A mower's painted shell ends 96 mm above the ground, too high to meet kerbs and roots, so nose and tail each need a guard below it that passes a bump on to the shell. The two ends are alike. Seen from above, the shell's rim is a full, rounded rectangle 593 mm long and 451 mm wide, with a 3.5 mm wall. Six bosses for 2.9 mm screws end level with the rim at each end, 4.2 mm inside its outer skin, in directions 39.5, 49.5 and 63.5 degrees from the axle line on both sides. Bumps carry up to 1.7 J, again and again, in sun and frost. The guard must stay at least 35 mm above the ground; 6,000 are needed a year.

The guard is hit daily and should give and spring back rather than crack, so it is polypropylene without glass fibre. The grade must be an impact copolymer, as the plain homopolymer turns brittle near 0 °C, and it must hold carbon black and a UV stabiliser, as bare polypropylene cracks in the sun. As both ends of the shell are alike, one mould serves nose and tail.

An apron follows the rim and hangs down to 45 mm above the ground. It stands 4 mm proud of the shell at the top, so it meets a wall before the paint does. It thins toward its lower edge, which gives the mould its draft and lets that edge flex over roots.

A flange 3 mm thick turns inward under the rim, with a round lug and a 3.4 mm hole at each boss, so the screws go in from below. Across the bow a lip 4 mm high stands up behind the shell's wall. It locates the guard while the screws go in; a blow passes into the shell through the six screws.

CAD program (CadQuery, mm):

```python
"""Bumper."""

import math
import cadquery as cq

SIDES = (1, -1)
RIM_Z = 96
BASE_Z = 70
HALF_LENGTH, HALF_WIDTH, END_R = 298, 226.5, 420  # the plan at BASE_Z, and the radius of nose and tail
END_LEAN, SIDE_LEAN = 0.05, 0.03
DECK = [(-240, 213, 6), (-120, 240, 36), (0, 256, 88), (120, 267, 50), (240, 250, 22)]  # y, height of the spine, fall toward the sides
SHOULDER_X = 140  # where half of that fall is reached
BUMPER_SCREW_ANGLES, BUMPER_SCREW_IN = (63.5, 49.5, 39.5), 4.2  # degrees from the axle, and distance from the skin
BUMPER_LOW_Z, BUMPER_PROUD, BUMPER_FLANGE, BUMPER_END = 45, 4, 3, 36.5  # the end, in degrees from the axle


def polar(r, degrees):
    return r * math.cos(math.radians(degrees)), r * math.sin(math.radians(degrees))


def deck_row(y):
    """Height of the spine and fall toward the sides, on a fair curve through the rows of DECK."""
    weights = [math.prod((y - other[0]) / (row[0] - other[0]) for other in DECK if other is not row) for row in DECK]
    return [sum(w * row[k] for w, row in zip(weights, DECK)) for k in (1, 2)]


def fullness(x, y, z):
    """Under 1 inside the hull and 1 on its skin: a full superellipse in plan that rolls over into the deck."""
    (spine, fall), shoulder, h = deck_row(y), (x / SHOULDER_X) ** 4, z - BASE_Z
    deck = spine - fall * shoulder / (1 + shoulder)
    return (y / (HALF_LENGTH - x * x / (2 * END_R) - END_LEAN * h)) ** 8 + (x / (HALF_WIDTH - SIDE_LEAN * h)) ** 8 + (h / (deck - BASE_Z)) ** 4


def on_skin(start, way):
    """Where a ray from inside meets the skin, and the normal there."""
    s, step = 0, 16
    while step > 1e-4:
        if fullness(*(a + b * (s + step) for a, b in zip(start, way))) < 1:
            s += step
        else:
            step /= 2
    x, y, z = (a + b * s for a, b in zip(start, way))
    normal = cq.Vector(*(fullness(x + a, y + b, z + c) - fullness(x - a, y - b, z - c) for a, b, c in ((0.1, 0, 0), (0, 0.1, 0), (0, 0, 0.1))))
    return cq.Vector(x, y, z), normal.normalized()


def inside_rim(degrees, depth):
    """The point that lies so deep inside the rim in that direction, and the way out from it."""
    p, n = on_skin((0, 0, RIM_Z), (*polar(1, degrees), 0))
    out = cq.Vector(n.x, n.y, 0).normalized()
    return cq.Vector(p.x, p.y, 0) - out * depth, out


BUMPER_SCREWS = [inside_rim(-90 + sx * (90 - a), BUMPER_SCREW_IN)[0] for sx in SIDES for a in BUMPER_SCREW_ANGLES]  # at the nose


def rim_band(z, inner, outer, end):
    """A band along the rim of the nose, between two distances from the skin."""
    rim = [inside_rim(-end - k * (180 - 2 * end) / 48, 0) for k in range(49)]
    a, b = ([p + out * off for p, out in rim] for off in (inner, outer))
    return (
        cq.Workplane("XY", origin=(0, 0, z))
        .spline(a, parameters=list(range(49)))
        .lineTo(b[-1].x, b[-1].y)
        .spline(b[::-1], parameters=list(range(49)))
        .close()
    )


def band(*levels):
    return cq.Workplane(obj=cq.Solid.makeLoft([rim_band(*level).val() for level in levels], True))


under = RIM_Z - BUMPER_FLANGE

apron = band(
    (BUMPER_LOW_Z, 1.2, BUMPER_PROUD - 1.4, BUMPER_END + 0.6),
    (BUMPER_LOW_Z + 1.5, 0.55, BUMPER_PROUD - 0.6, BUMPER_END + 0.4),
    (under, 0, BUMPER_PROUD, BUMPER_END),
    (RIM_Z - 1, 0, BUMPER_PROUD - 0.9, BUMPER_END + 0.02),
    (RIM_Z, 0, 0.8, BUMPER_END + 0.03),
)

# flange and lugs
flange = rim_band(under, -7, 0.4, BUMPER_END + 0.2).extrude(BUMPER_FLANGE)
lugs = cq.Workplane("XY", origin=(0, 0, under)).pushPoints(BUMPER_SCREWS).circle(4).extrude(BUMPER_FLANGE)
holes = cq.Workplane("XY", origin=(0, 0, under)).pushPoints(BUMPER_SCREWS).circle(1.7).extrude(BUMPER_FLANGE)
flange = flange.union(lugs).cut(holes)

# lip that locates it in the shell
lip = band(
    (RIM_Z, -6.5, -4, BUMPER_SCREW_ANGLES[0] + 2),
    (RIM_Z + 4, -6.2, -4.6, BUMPER_SCREW_ANGLES[0] + 2.2),
)

result = apron.union(flange).union(lip)
```
